- Closes an open slot in the top face of a frame bar, so that spilt solution and broken glass don't collect in it.
- Slot, measured from its centreline and the bar's face: 8.2 mm wide between lips 1.6 mm thick, then 16.5 mm wide, 9.5 mm deep in all.
- The stretch to close is 323 mm long, from the face of a post to the edge of a sheet tongue.
- Beside the slot, a 2 mm sheet lies on the bar. Its edge runs 6 mm from the centreline.
- It carries no load beyond a wiping hand. It must go in and come out by hand, without tools, from above.
- Room temperature, 15 to 35 °C.
- 100 a year.

Something that snaps into the lips needs a springy plastic, and a constant section can be sawn from bought lengths. Black PVC strip does both.

The cap is 9.5 mm wide. It covers the slot by 0.65 mm on each side and stays 1.25 mm clear of the sheet. It stands only 0.6 mm proud, so a cloth slides over it.

Two legs, 0.7 mm thick and 4 mm deep, go into the slot. Free, they measure 8.36 mm across, so each presses on its lip by 0.08 mm and the strip doesn't rattle. Barbs 0.25 mm high catch behind the lips.

A plain strip goes in by hand but doesn't come out without a tool: its cap lies flat on the bar, and the 1 mm gaps at its ends are too narrow for a fingertip. So a tab of soft PVC, 10 mm long, 10 mm high and 2 mm thick, is cemented upright along the middle of the cap at the tongue's end. Being soft, it folds down under a wiping hand. Pulled there, the cap bows and draws the barbs inward.

The strip is cut to 321 mm, which leaves 1 mm at each end. Over 20 °C, PVC of that length grows by about 0.45 mm, so it won't buckle out of the slot.

CAD program (CadQuery, mm):

```python
"""Left strip."""

import cadquery as cq

PROFILE = 30
SLOT_W = 8.2
SLOT_LIP = 1.6
FRAME_L, FRAME_W, FRAME_BOTTOM, FRAME_TOP = 800, 490, 46, 361
LONG_L, SIDE_L, POST_L = FRAME_L - 2 * PROFILE, FRAME_W - 2 * PROFILE, FRAME_TOP - PROFILE - FRAME_BOTTOM
STRIP_W, STRIP_PROUD, STRIP_GAP = 9.5, 0.6, 1
STRIP_LEG, STRIP_BARB, STRIP_GRIP = 0.7, 0.25, 0.08
PULL_TAB = (2, 10, 10)  # thickness, height and length
RACK_X = 25
TONGUE_L = 144
PAD_L = 45
PAD_PITCH = 160
PAD_MIDDLE = 15
PAD_X = [PAD_MIDDLE + k * PAD_PITCH for k in range(-2, 3)]
STRIP_L = {
    "top": FRAME_L, "long": LONG_L - 2 * STRIP_GAP, "side": SIDE_L - 2 * STRIP_GAP, "post": POST_L,
    "inner": POST_L - PROFILE - 2 * STRIP_GAP, "short": PAD_PITCH - PAD_L - 2 * STRIP_GAP,
    "end": LONG_L / 2 + PAD_X[0] - PAD_L / 2 - 2 * STRIP_GAP,
    "left": (LONG_L - TONGUE_L) / 2 + RACK_X - 2 * STRIP_GAP, "right": (LONG_L - TONGUE_L) / 2 - RACK_X - 2 * STRIP_GAP}


def strip_section():
    """A cap with two barbed legs that press on the lips of the slot and catch behind them."""
    out, tip = SLOT_W / 2 + STRIP_GRIP, -SLOT_LIP - 2.4
    half = [(STRIP_W / 2, STRIP_PROUD), (STRIP_W / 2, 0), (out, 0), (out, -SLOT_LIP), (out + STRIP_BARB, -SLOT_LIP - 0.1), (out - 0.2, tip), (out - STRIP_LEG, tip), (out - STRIP_LEG, 0)]
    return cq.Workplane("XY").polyline(half[::-1] + [(-x, y) for x, y in half]).close()


kind = "left"

strip = strip_section().extrude(STRIP_L[kind] / 2, both=True)
pull_tab = (
    cq.Workplane("XY", origin=(0, STRIP_PROUD, STRIP_L[kind] / 2 - PULL_TAB[2]))
    .box(*PULL_TAB, centered=(True, False, False))
)  # of soft PVC, cemented on at the tongue's end

result = strip.union(pull_tab)
```
